- Carries one to four capped 12-tube PCR strips in a bench centrifuge at 5,500 rpm (576 rad/s), with at least 700 g at every tube tip.
- Strips: pitch 9 mm, 99 mm between end centres, 4.8 g full. Tubes: 6.0 mm at the shoulder, 7 mm rim, 20 mm below the rim. Caps: 5.8 mm wide, ending 4.2 mm above the rim's underside.
- Datum: the upright axis and the face on which the clamping knob sits. The knob is 8 mm across and 6 mm high, on an M4 stud.
- Hub below: a cone 10 mm across at 6.5 mm under the datum face, narrowing 20° a side over 4.2 mm, with two flats 6 mm apart.
- Chamber: 61.7 mm radius up to the datum face, 59 mm at 13 mm above it.
- 5,000 a year, lifted out by hand and wiped with water or 70% ethanol at 4 to 40 °C.

Stiff strips cannot bend round the axis, so they lie as chords, two on each of two opposite wings. At 45° the spin presses the rims onto the wings, and no clip is needed. The worst tip, mid-row on an inner row, turns at 24.7 mm: 576² × 0.0247 / 9.81 = about 830 g.

Rows 7.6 mm apart leave 0.6 mm between rims. The 12 mm trough keeps the caps at least 1 mm off the knob. Holes are 6.2 mm, in wings about 3 mm thick; that depth limits how far an end tube can lean towards the chamber wall.

The socket fits the hub's cone and stops 0.3 mm above its end, so the cone does the centring. Its flats have 0.15 mm play.

Polycarbonate is tough, which suits a part at this speed. It is injection moulded without slides: two drafted flats in each slanting hole let the mould open straight. It fills from the middle, so both wings pack alike, and drilling the 4.3 mm stud hole removes the sprue.

The model, in FreeCAD:

```python
"""Rotor."""

import FreeCAD as App
import Part
from FreeCAD import Vector
from math import radians, sin, sqrt, tan

DRAFT, RIB_DRAFT = 1.5, 0.6
HUB_D = 10
CONE_H, CONE_ANGLE, CONE_FLATS, CONE_GAP = 4.2, 20, 6, 0.3
ROTOR_HOLE = 4.3
ROTOR_L, ROTOR_T, TROUGH, WING, WING_ANGLE, WING_CORNER, ROTOR_PLAY = 109, 2, 12, 17.8, 45, 3, 0.15
WING_T = 3
ROWS, TUBES, PITCH, TUBE_HOLE, LEAD_IN = (5.8, 13.4), 12, 9, 6.2, 0.2
HOLE_FLAT, HOLE_CORNER, HOLE_DRAW = 3, 0.7, 0.1
SOCKET_D, SOCKET_H = 13, CONE_H + CONE_GAP


def slope(degrees):
    return tan(radians(degrees))


def block(x, y, w, d, z0, z1, draft=RIB_DRAFT):
    """A rib, pad or pocket that is w x d at z0 and widens toward z1."""
    grow = 2 * abs(z1 - z0) * slope(draft)
    wires = []
    for z, more in ((z0, 0), (z1, grow)):
        a, b = (w + more) / 2, (d + more) / 2
        corners = [Vector(x + i * a, y + j * b, z) for i, j in ((-1, -1), (1, -1), (1, 1), (-1, 1))]
        wires.append(Part.makePolygon(corners + corners[:1]))
    return Part.makeLoft(wires, True, True)


def post(x, y, d, z0, z1, draft=RIB_DRAFT):
    """A boss or bore that is d across at z0 and widens toward z1."""
    height = abs(z1 - z0)
    return Part.makeCone(d / 2, d / 2 + height * slope(draft), height, Vector(x, y, z0), Vector(0, 0, z1 - z0))


def on_wing(turn, row):
    """The middle of a row on a wing's upper face, its z along the tubes."""
    return (App.Placement(Vector(), App.Rotation(Vector(0, 0, 1), turn))
            * App.Placement(Vector(TROUGH / 2, 0, 0), App.Rotation(Vector(0, 1, 0), -WING_ANGLE))
            * App.Placement(Vector(row, 0, 0), App.Rotation()))


def row_mouth(turn, row):
    """Where a row's holes meet their lead-ins."""
    return on_wing(turn, row) * App.Placement(Vector(0, 0, -LEAD_IN - row * slope(RIB_DRAFT)), App.Rotation())


def hole_section(z, by=1):
    """A circle with a flat on either side in y, scaled and at height z."""
    r, flat, top = TUBE_HOLE / 2, HOLE_FLAT / 2, (TUBE_HOLE + HOLE_DRAW) / 2
    side, shoulder = flat + HOLE_CORNER, top - HOLE_CORNER
    meet = sqrt(r ** 2 - side ** 2)
    mid = HOLE_CORNER / sqrt(2)
    edges = []
    for s in (by, -by):
        def p(x, y):
            return Vector(s * x, s * y, z)

        edges += [
            Part.Arc(p(side, -meet), p(r, 0), p(side, meet)).toShape(),
            Part.LineSegment(p(side, meet), p(side, shoulder)).toShape(),
            Part.Arc(p(side, shoulder), p(flat + mid, shoulder + mid), p(flat, top)).toShape(),
            Part.LineSegment(p(flat, top), p(-flat, top)).toShape(),
            Part.Arc(p(-flat, top), p(-flat - mid, shoulder + mid), p(-side, shoulder)).toShape(),
            Part.LineSegment(p(-side, shoulder), p(-side, meet)).toShape(),
        ]
    return Part.Wire(edges)


def tube_hole():
    """The flats draw upward on the side that the cavity forms, and downward on the core's."""
    reach = 1.5 * WING_T
    inner, outer = (block(side * reach / 2, 0, reach, TUBE_HOLE - HOLE_DRAW / 2, side * reach, -side * reach) for side in (-1, 1))
    section = hole_section(0)
    hole = Part.Face(section).extrude(Vector(0, 0, -WING_T - LEAD_IN))
    draw = App.Placement(Vector(0, 0, (LEAD_IN - WING_T) / 2), App.Rotation(Vector(0, 1, 0), WING_ANGLE))
    hole = hole.common(inner.fuse(outer).transformed(draw.toMatrix()))
    mouth = hole_section(2 * LEAD_IN, 1 + 4 * LEAD_IN * slope(50) / TUBE_HOLE)
    return hole.fuse(Part.makeLoft([section, mouth], True, True))


tip, hole = on_wing(0, WING), tube_hole()
half = [(TROUGH / 2 + WING_T / sin(radians(WING_ANGLE)) - ROTOR_T / slope(WING_ANGLE), -ROTOR_T),
        *[(p.x, p.z) for p in (tip.multVec(Vector(0, 0, -z)) for z in (WING_T, WING * slope(RIB_DRAFT)))], (TROUGH / 2, 0)]
points = [Vector(x, -ROTOR_L, z) for x, z in half + [(-x, z) for x, z in half[::-1]]]
rotor = Part.Face(Part.makePolygon(points + points[:1])).extrude(Vector(0, 2 * ROTOR_L, 0))
bends = [e for e in rotor.Edges if e.Length > ROTOR_L and e.CenterOfMass.z < 1]
rotor = rotor.makeFillet(ROTOR_T, bends)
rotor = rotor.common(block(0, 0, ROTOR_L, ROTOR_L, WING, -ROTOR_T))
corners = [e for e in rotor.Edges if e.Length < WING_T and e.CenterOfMass.z > WING / 2]
rotor = rotor.makeFillet(WING_CORNER, corners)

holes = []
for turn in (0, 180):
    for row in ROWS:
        for i in range(TUBES):
            place = row_mouth(turn, row) * App.Placement(Vector(0, (i - (TUBES - 1) / 2) * PITCH, 0), App.Rotation())
            holes.append(hole.transformed(place.toMatrix()))
rotor = rotor.cut(holes)

rotor = rotor.fuse(post(0, 0, SOCKET_D, -ROTOR_T - SOCKET_H, -ROTOR_T, DRAFT))  # socket for the hub
socket = post(0, 0, HUB_D, -ROTOR_T - SOCKET_H, -ROTOR_T, -CONE_ANGLE)
socket = socket.common(block(0, 0, CONE_FLATS + ROTOR_PLAY, SOCKET_D, -ROTOR_T, -ROTOR_T - SOCKET_H))
rotor = rotor.cut(socket)
rotor = rotor.cut(Part.makeCylinder(ROTOR_HOLE / 2, 2 * (ROTOR_T + SOCKET_H), Vector(0, 0, -ROTOR_T - SOCKET_H)))

result = rotor
Part.show(result)
```
